Seven short uprights along the front of a wafer stocker's base hold up the ring on which the front wall stands, and take the edges of the skirt panels between them. Each fills the 230 mm between the base beam and the ring, both 50 mm deep, and starts 6 mm behind their front face; the panels' side flanges lie against its two sides, end 29.5 mm behind that face, and are held by M4 screws 21 mm behind it, 205 mm above the beam for the panel on the right and 25 mm above it for the one on the left. Allow 2 kN straight down on one upright, in a cleanroom that is wiped with alcohol and water, and plan for 210 a year.

A stud here is a small column that also has to offer two flat sides for panel screws. Rectangular S235 tube, 20 × 30 × 2 mm, does both after a saw cut and two holes, and it welds to the beam and the ring.

The 30 mm side runs front to back. Starting 6 mm behind the face it ends at 36 mm, so the flanges, which end at 29.5 mm, bear on it over their whole edge. A 20 mm side would end at 26 mm and leave those edges in the air. The screws then fall in the middle of the side, 15 mm from the stud's front.

The 2 mm wall gives an M4 thread 2 / 0.7 = 2.9 pitches, so no nuts are needed. Strength is no issue: at a screw hole about 172 mm² remain, and 2000 / 172 = 12 MPa.

One hole is high and the other low, as the panels ask. Powder coat goes on after welding.

The model, in CadQuery:

```python
"""Skirt stud."""

import cadquery as cq

FLOOR_GAP = 60
CORNER = 50
BAR = 30
SLIM_TUBE = (20, BAR, 2)
SKIRT = (FLOOR_GAP + CORNER, 340)


def size(span):
    return span[1] - span[0]


SKIRT_STUD_SETBACK = 6
PANEL_SCREW_Y = 21
LOW_PANEL_INSET = 25


def staggered(zs):
    """The heights of a tray's screws on its left and on its right edge. No two share an axis, so that it can't swivel."""
    return [zs[1] - LOW_PANEL_INSET], [zs[0] + LOW_PANEL_INSET]


def upright(section, zs):
    """A tube along z with its outer face at y = 0."""
    width, depth, wall = section
    return (
        cq.Workplane("XY", origin=(0, depth / 2, zs[0]))
        .rect(width, depth)
        .extrude(size(zs))
        .edges("|Z")
        .fillet(wall)
        .faces(">Z")
        .workplane()
        .rect(width - 2 * wall, depth - 2 * wall)
        .cutThruAll()
    )


def panel_holes(section, heights, y=PANEL_SCREW_Y):
    """heights: of the screws in the tube's +x wall, and in its -x wall."""
    width, _, wall = section
    right, left = (
        cq.Workplane("YZ", origin=(side * width / 2, 0, 0))
        .pushPoints([(y, z) for z in zs])
        .circle(4 / 2)
        .extrude(-side * wall)
        for side, zs in zip((1, -1), heights)
    )
    return right.union(left)


def stud(section, zs, y=PANEL_SCREW_Y):
    span = (0, size(zs))
    return upright(section, span).cut(panel_holes(section, staggered(span), y))


result = stud(SLIM_TUBE, SKIRT, PANEL_SCREW_Y - SKIRT_STUD_SETBACK)
```
